Catches used litter under a cat toilet. The owner pulls it out to the front.

- Holds at least 7 L and carries 60 N.
- Datum: the floor, and the centre of the chute above; x right, y back.
- Two rails, from y = -100 to 116: ledges 103 mm above the floor, starting 100.3 mm either side of the middle. Their side faces are 227 mm apart at the ledge and 228.6 mm at the top.
- Base underside at 151 mm. A soft gasket hangs to 148.7 mm.
- Chute: 189 x 168 mm.
- A loose frame, 16 mm high, holds the bag inside the rim; its top is at 149.5 mm.
- A magnet, 6 x 3 mm, faces up at x = 62, y = 205, height 149.5 mm.
- Pushed in, it must stop by itself.
- Urine and ammonia; 30,000 a year.

The rails give the drawer its section: a wide rim above the ledges and a narrower tub between them. The rim is 227 mm wide and 380 mm long, larger than the chute all round. The tub is 174 mm wide and ends 11 mm above the floor. Together they hold a little over 8 L.

ABS, injection moulded with walls of 3 mm and 1° of draft, makes it in one piece without slides. The step between rim and tub rests on the ledges. Each side carries 30 N about 20 mm out from the tub, which gives some 2 MPa over the rail's length.

At the front the rim's skirt runs 6 mm lower than the step. It is the finger grip, and it meets the rails' ends as the stop.

Six small ribs inside seat the bag's frame at 133.5 mm. An ear at the back holds the magnet. Large radii at the bottom leave no sharp corner to clean.

The part in CadQuery (millimetres):

```python
"""Drawer."""

from math import radians, tan
import cadquery as cq

DRAFT = 0.6
UP = (0, 0, 1)
DOWN = (0, 0, -1)
SIDES = (1, -1)
REED_MAGNET = (6, 3)
DRAWER_REED = (62, 205)
DRAWER_TOP, DRAWER_STEP, DRAWER_LIP, DRAWER_LIP_R, DRAWER_BOTTOM, DRAWER_WALL = 149.5, 103, 97, 2, 11, 3
RIM = (113.5, -172, 208, 36, 85)  # half width, front, rear, front radius, rear radius
TUB = (87, -141, 195, 26, 60)
BAG_FRAME_HIGH = 16
RAIL_Y = 8
RAIL_LONG = 216


def peg(point, way, d, length, draft=DRAFT):
    """A pin from point along way that narrows by its draft, or widens if that is negative."""
    return cq.Solid.makeCone(d / 2, d / 2 - length * tan(radians(draft)), length, cq.Vector(*point), cq.Vector(*way))


def tub_plan(sizes, inset=0.0):
    half, front, rear, front_r, rear_r = sizes
    return (
        cq.Sketch()
        .rect(2 * (half - inset), rear - front - 2 * inset)
        .vertices("<Y")
        .fillet(front_r - inset)
        .reset()
        .vertices(">Y")
        .fillet(rear_r - inset)
        .reset()
    )


def tub(sizes, top, bottom, inset=0.0, draft=1.0):
    """A prism on one of the drawer's outlines, narrowing from top to bottom."""
    middle = (sizes[1] + sizes[2]) / 2
    return (
        cq.Workplane("XY", origin=(0, middle, top))
        .placeSketch(tub_plan(sizes, inset))
        .extrude(bottom - top, taper=draft)
    )


def basin(inset=0.0):
    """The drawer below its step, with a round bottom edge."""
    return (
        tub(TUB, DRAWER_STEP + inset, DRAWER_BOTTOM + inset, inset)
        .faces("<Z")
        .edges()
        .fillet(21 - inset)
    )


drawer = tub(RIM, DRAWER_TOP, DRAWER_LIP).faces("<Z").edges().fillet(DRAWER_LIP_R)

# what is left below the step is the finger lip, which stops on the rails
behind_lip = cq.Workplane("XY", origin=(0, RAIL_Y - RAIL_LONG / 2, DRAWER_STEP - 10)).box(
    300, 400, 10, centered=(True, False, False)
)
drawer = drawer.cut(tub(RIM, DRAWER_LIP, DRAWER_STEP, DRAWER_WALL + 0.5)).cut(behind_lip)

drawer = drawer.union(basin())
drawer = drawer.union(
    cq.Workplane(obj=peg((*DRAWER_REED, DRAWER_TOP), DOWN, REED_MAGNET[0] + 5, REED_MAGNET[1] + 2, 2))
)  # ear for the magnet

# inside of the drawer and pocket of the magnet
drawer = (
    drawer.cut(basin(DRAWER_WALL))
    .cut(tub(RIM, DRAWER_TOP, DRAWER_STEP + DRAWER_WALL, DRAWER_WALL))
    .cut(
        cq.Workplane(
            obj=peg((*DRAWER_REED, DRAWER_TOP - REED_MAGNET[1]), UP, REED_MAGNET[0] + 0.1, REED_MAGNET[1], -DRAFT)
        )
    )
)

# seats of the bag frame
seat_high = DRAWER_TOP - BAG_FRAME_HIGH - DRAWER_STEP - 1
more = seat_high * tan(radians(DRAFT))
seats = (
    cq.Workplane("XY", origin=(0, 0, DRAWER_STEP + 1))
    .pushPoints([(s * (RIM[0] - 5), y) for s in SIDES for y in (-115, 0, 105)])
    .rect(6 + 2 * more, 1.6 + 2 * more)
    .extrude(seat_high, taper=DRAFT)
)
drawer = drawer.union(seats)

for x, y in [(s * 56, y) for s in SIDES for y in (-114, 140)] + [(0, RAIL_Y)]:
    drawer = drawer.union(cq.Workplane(obj=peg((x, y, DRAWER_BOTTOM), DOWN, 4, 1, 20)))

result = drawer
```
